- Insulates the inner winding of a dry transformer coil from the earthed core leg, and is the base on which the rest of the coil is wound.
- Inside: a steel leg 71 wide and 150 deep. Wedges 5 thick are driven in at its front and rear after the coil is in place; the sides need a little play for threading.
- Outside: an aluminium sheet winding, 240 high, lies directly on the left and right faces. At front and rear, sticks hold it 10 away.
- Ends: the core window is 284 high, with 12 of packing between each coil end and the yoke.
- Winding voltage 133 V to earth, plus surges.
- Insulation system 220 °C; varnished and baked with the core.
- 1,200 a year.

This is a rectangular tube, wound from rigid sheet and aramid paper on the coil's own mandrel. Aramid suits the 220 °C system, and winding it in place means that the next layers go straight on without a separate former to fit.

The inside is 74 x 160. That gives the 71 leg 1.5 of play on each side for threading, and exactly the 5 that the wedges fill at front and rear, which then centre the coil on its leg from front to rear.

The wall is 1.5. It has to be stiff enough to take winding tension and the wedges, yet every millimetre at the sides widens the coil inside the core window. The inner corners take the mandrel's 3 radius.

The height is 260: the 284 window less 12 at each end. It runs 10 past the sheet winding at both ends, which lengthens the path from the sheet's edge to the core.

The model, in OpenSCAD:

```openscad
// Ground barrier.

$fn = 96;

BUILD = 35;
STRIP_W = 150;
WINDING_H = 240;
MARGIN = 10;
COIL_H = WINDING_H + 2 * MARGIN;
LEG_PLAY = 2;
MANDREL_R = 3;
WEDGE_T = 5;
BARRIER_T = 1.5;

eps = 0.01;

// An outline: half width, half depth, corner radius
BARRIER_IN = [BUILD + LEG_PLAY, STRIP_W / 2 + WEDGE_T, MANDREL_R];

module outline(size) {
    r = size[2];
    offset(r = r)
        square([2 * (size[0] - r), 2 * (size[1] - r)], center = true);
}

// An outline with a layer wound on it.
function grown(outline, by) = [for (size = outline) size + by];

// The ring that a layer fills round an outline.
module layer(inside, build) {
    difference() {
        outline(grown(inside, build));
        outline(inside);
    }
}

linear_extrude(height = COIL_H, center = true)
    layer(BARRIER_IN, BARRIER_T);
```
